An infrared beacon guides a cleaning robot into its dock, and this part covers it. Datum: dock's back y = 0, floor z = 0, middle x = 0; the robot is toward −y.

The window fills an opening in a panel 3 mm thick. The panel's robot side is concave, radius 174 about an upright axis at y −271, leaning 0.5°. The opening's corners (x, z) are (−42, 122), (56, 122), (56, 166), (42, 173), (42, 197) and (−42, 197), rounded by 2 to 3 mm.

The beacon is a flat unit 88 × 17, centred at x 7, z 138. Its front has to sit square at y −91.5. Infrared must pass and the electronics shouldn't show. The outside has to be flush, since the robot parks about 15 mm away. Expect splashes and wiping. 150,000 a year.

The beacon is flat and the panel is curved, so the window has to join the two. Black polycarbonate of an infrared-passing grade hides the electronics and stands up to wiping.

The front follows the panel's curve and fills the opening with a 0.3 mm gap all round. It is 2.2 mm thick where the light passes, with a deeper rim round the edge. Behind the panel a flange 1.45 mm thick reaches 2 mm past the opening. It sets the depth, covers the gap against splashes and gives a face for adhesive.

Two ribs on the back, 88 mm long, run at z 131 and 145. Draft thins them from 1.4 to 1.5 mm at the root to 1.35 mm at the tip. They grow taller toward the ends and finish in one plane at y −91.5, where the beacon rests. The light passes between them. The mould opens straight back, the way the ribs stand, so no side core is needed.

The part in CadQuery (millimetres):

```python
"""Beacon window. Lets infrared through; two ribs on its back give the beacon a flat seat."""

import math
import cadquery as cq

DRAFT = 0.5
LEAN = math.tan(math.radians(DRAFT))
WALL = 3
SEAM = 0.3
BAY_CENTRE_Y = -271
BAY_R = 173
BEACON_WINDOW = [(-42, 122, 2), (56, 122, 2), (56, 166, 3), (42, 173, 3), (42, 197, 2), (-42, 197, 2)]
BEACON_Z = 138
BEACON_Y = -91.5


def poly(*corners):
    """A polygon; each corner (x, y, r) is rounded."""
    wire = cq.Wire.makePolygon([cq.Vector(x, y, 0) for x, y, r in corners], close=True)
    for x, y, r in corners:
        corner = min(wire.Vertices(), key=lambda v: math.dist((v.X, v.Y), (x, y)))
        wire = wire.fillet2D(r, [corner])
    return wire


def prism(wire, inset, a, b):
    """The outline, drawn in (x, z) and inset, from y = a to y = b."""
    return (
        cq.Workplane("XY")
        .add(wire)
        .toPending()
        .offset2D(-inset, "intersection")
        .extrude(b - a)
        .rotate((0, 0, 0), (1, 0, 0), 90)
        .translate((0, b, 0))
    )


def bay(z0, z1, wider=0):
    """The round bay in which the robot parks."""
    r = BAY_R + wider
    cone = cq.Solid.makeCone(r + LEAN * z0, r + LEAN * z1, z1 - z0, cq.Vector(0, BAY_CENTRE_Y, z0))
    return cq.Workplane(obj=cone)


outline = poly(*BEACON_WINDOW)

pane = prism(outline, SEAM, -120, -90).intersect(bay(20, 240, WALL + 1.5)).cut(bay(20, 240))
flange = prism(outline, -2, -120, -90).intersect(bay(20, 240, WALL + 1.5)).cut(bay(20, 240, WALL + 0.05))
pocket = prism(outline, 2.4, -120, -88).cut(bay(20, 240, 2.2))
ribs = (
    cq.Workplane("ZX", origin=(0, -106, 0))
    .pushPoints([(BEACON_Z - 7, 7), (BEACON_Z + 7, 7)])
    .rect(1.6, 88)
    .extrude(BEACON_Y + 106, taper=DRAFT)
    .cut(bay(20, 240, 1))
)

result = pane.union(flange).cut(pocket).union(ribs)
```
